- Insulating foot on the tip of a clamp screw that presses a transformer onto a live busbar.
- Datum: the bar's surface, with the screw's axis square to it.
- The screw is M4, with a 0.5 mm chamfer at its point, and pushes with 500 N.
- Bar at up to 85 °C and 660 V; at least 10 mm of creepage from bar to screw. Flame retardant.
- The transformer's face stands 6 mm from the screw's axis. The strip that carries the screw lies 14.8 mm above the bar.
- The fitter twists the cap off and on by hand, and it must not drop off in between.
- 100,000 a year.

Steady pressure on a hot bar decides the material: glass-filled PA6-GF30 V0, which creeps less than plain nylon. It is moulded over a core pin and parted at the mouth.

The floor is 3 mm thick and coned to the screw's point, so the whole tip bears: 500 N / 12.6 mm² = 40 MPa. Some creep remains and should be tested at 85 °C.

The cap is 10 mm tall and 8 mm across. From the bar up the wall and over the mouth there are about 12 mm of surface, and the cap clears both the face and the strip.

The bore is 4.1 mm, a free fit. Three narrow ribs leave 3.7 mm between them, and the M4 thread cuts into these, so the cap screws on by hand and stays. A full ring of interference would be harder to turn and would stretch the wall.

The model, in FreeCAD:

```python
"""Clamp cap. Insulating tip of a clamp screw; mouth on z = 0."""

import math

import FreeCAD as App
import Part
from FreeCAD import Vector

DRAFT = 1
EDGE_R = 1
BREAK = 0.3
M3, M4, M5 = 3, 4, 5
PITCH = {M3: 0.5, M4: 0.7, M5: 0.8}
POINT = 0.75  # chamfer of a screw's tip, in pitches
CAP_D = 8
CAP_H, CAP_FLOOR, CAP_BORE = 10, 3, 4.1  # the glass-filled floor bears 40 MPa on a hot bar
CAP_GRIP, CAP_RIB, CAP_RIBS = 3.7, 0.8, 3  # the screw cuts its thread in these ribs, so a cap twists on and off

top_r = CAP_D / 2 - CAP_H * math.tan(math.radians(DRAFT))
cap = Part.makeCone(CAP_D / 2, top_r, CAP_H)
cap = cap.makeFillet(EDGE_R, [e for e in cap.Edges if e.CenterOfMass.z > CAP_H - 0.01])

depth = CAP_H - CAP_FLOOR
bore = Part.makeCylinder(CAP_BORE / 2, depth)
# the floor is coned to the screw's point, so that the whole tip bears
bore = bore.makeChamfer(
    POINT * PITCH[M4] + (CAP_BORE - M4) / 2,
    [e for e in bore.Edges if e.CenterOfMass.z > depth - 0.01],
)
cap = cap.cut(bore)
cap = cap.cut(Part.makeCone(CAP_BORE / 2 + BREAK, CAP_BORE / 2, BREAK))

rib = Part.makeCylinder(CAP_RIB / 2, depth, Vector((CAP_GRIP + CAP_RIB) / 2, 0, 2 * BREAK))
ribs = [rib.rotated(Vector(0, 0, 0), Vector(0, 0, 1), i * 360 / CAP_RIBS) for i in range(CAP_RIBS)]
cap = cap.multiFuse(ribs).removeSplitter()

result = cap
Part.show(result)
```
